Contact blades stick out 102 mm from each end of a busway section and get knocked in handling. Design what protects them at the sides and ties the upper end blocks to the lower ones. Two per end, 12,000 a year, and one part must fit all four corners.

Datum: the centre of the housing's end face, which is 115 mm high. M8 threads are at x ±23.5, z ±45.25. The outermost live blade's face is at x 25.5 on one side and needs 8 mm of air; on the other side the earth blade's outer face is at x 37.5 and may touch. The bars leave the housing as a stack whose film reaches x 12.5 and z ±30.25. Keep metal edges 2 mm away from it, even if the part is fitted askew. Assume a fitter drags the section by one tip: 60 N sideways. Indoors.

This is an angle in 2 mm S355: a flange on the end blocks and a leaf beside the blades, 115 high and 102 long, so it ends level with the blade tips. At 12,000 a year a progressive die makes it complete.

With 60 N at the tip the moment is 60 x 100 = 6,000 N mm. Across the slots 97 mm of flange remains: 6,000/(97 x 2²/6) = 93 MPa, far below 355. The bend has an inside radius of 2, and the tip's corners are rounded to 5.

The leaf's inner face is at x 37.5, against the earth blade on one side and 12 mm from the live one on the other. The slots, 11 x 9, let the plate move 2.5 mm outward but only 0.5 inward. Beside the stack the flange's edge is cut back 1.5 mm over a height of 66, so it stays 2.5 from the film, and 2 when pushed right in.

CAD program (build123d, mm):

```python
"""Guard plate. Built about its outer corner; the flange lies on y = 0 and reaches toward -x."""

from build123d import *

HEIGHT = 115
LIP_OUT = 24.5
EARTH_T = 2
OVERHANG = 102
BLADE_PITCH = 15
BARREL_X = 23.5
GUARD_T, GUARD_R, GUARD_FLANGE, GUARD_CORNER = 2, 2, 26, 5
GUARD_SHIFT = 2
SETBACK, SETBACK_H = 1.5, 66  # beside the stack the flange's edge stands back from the binding
M8_CLEAR = 9
MID_Z = HEIGHT / 2
SCREW_RISE = MID_Z - LIP_OUT / 2
STACK_X = EARTH_T / 2  # the middle of the four live bars
EARTH_BLADE_X = STACK_X - 2.5 * BLADE_PITCH
GUARD_X = EARTH_T / 2 - EARTH_BLADE_X + GUARD_T

with BuildPart() as guard:
    with BuildSketch() as section:
        Polygon((0, 0), (-GUARD_FLANGE, 0), (-GUARD_FLANGE, -GUARD_T), (-GUARD_T, -GUARD_T),
                (-GUARD_T, -OVERHANG), (0, -OVERHANG), align=None)
        fillet(section.vertices().sort_by_distance((-GUARD_T, -GUARD_T, 0))[0], GUARD_R)
        fillet(section.vertices().sort_by_distance((0, 0, 0))[0], GUARD_R + GUARD_T)
    extrude(amount=HEIGHT / 2, both=True)
    fillet(guard.edges().filter_by(Axis.X).group_by(Axis.Y)[0], GUARD_CORNER)
    with BuildSketch(Plane.XZ):
        with Locations((BARREL_X - GUARD_SHIFT / 2 - GUARD_X, 0)), GridLocations(0, 2 * SCREW_RISE, 1, 2):
            SlotCenterToCenter(GUARD_SHIFT, M8_CLEAR)
        with Locations((SETBACK / 2 - GUARD_FLANGE, 0)):
            Trapezoid(SETBACK_H + 2 * SETBACK, SETBACK, 45, rotation=-90)
    extrude(amount=GUARD_T, mode=Mode.SUBTRACT)

result = guard.part
```
